Two openings side by side in the end wall of a tool's head give access to a motor and hoses. One removable cover has to close both.

- Openings: each 100 mm wide and 110 mm high, 150 mm between centres.
- Wall: 15 mm steel, 229 mm high, with the openings' centres 131 mm above its foot.
- Four M12 threads in the wall, on a rectangle 280 × 140 mm about the middle of the openings. Washers are 24 mm across.
- A 10 mm vent hole, 27 mm above the wall's foot, must stay open.
- It keeps out rubble and splashes. There is no pressure behind it.
- Two per tool, 300 a year, taken off on site with gloves on.

The two openings together span 250 × 110 mm. A plate of 330 × 175 mm overlaps them by 40 mm at the sides and 32 mm above and below, and takes in the bolt rectangle. The washers need 12 mm from a hole's centre to the edge, and there are at least 17.5 mm. The lower edge lies 43 mm above the wall's foot, clear of the vent.

I use 6 mm S355, laser cut and painted. It is flat, with no flange or rib, so either face can go outward and it fits either way up. The four 13.5 mm holes give the M12 bolts 0.75 mm all round, which takes up the position error of threads tapped in a welded wall.

The corners have a 15 mm radius, so they don't catch gloves or hoses.

The model, in OpenSCAD:

```openscad
// Head cover.

$fn = 96;

CLEAR = [[8, 9], [10, 11], [12, 13.5], [16, 17.5], [20, 22]]; // clearance holes
COVER_T = 6;
HEAD_COVER = [330, 175];
HEAD_COVER_BOLTS = [280, 140];

size = HEAD_COVER;
bolts = HEAD_COVER_BOLTS;
d = 12;
corner = 15;
eps = 0.01;

module plate() {
    linear_extrude(COVER_T)
        offset(r = corner)
            square([size.x - 2 * corner, size.y - 2 * corner], center = true);
}

module bolt_holes() {
    for (x = [-1, 1] * bolts.x / 2, y = [-1, 1] * bolts.y / 2)
        translate([x, y, -eps])
            cylinder(d = lookup(d, CLEAR), h = COVER_T + 2 * eps);
}

difference() {
    plate();
    bolt_holes();
}
```
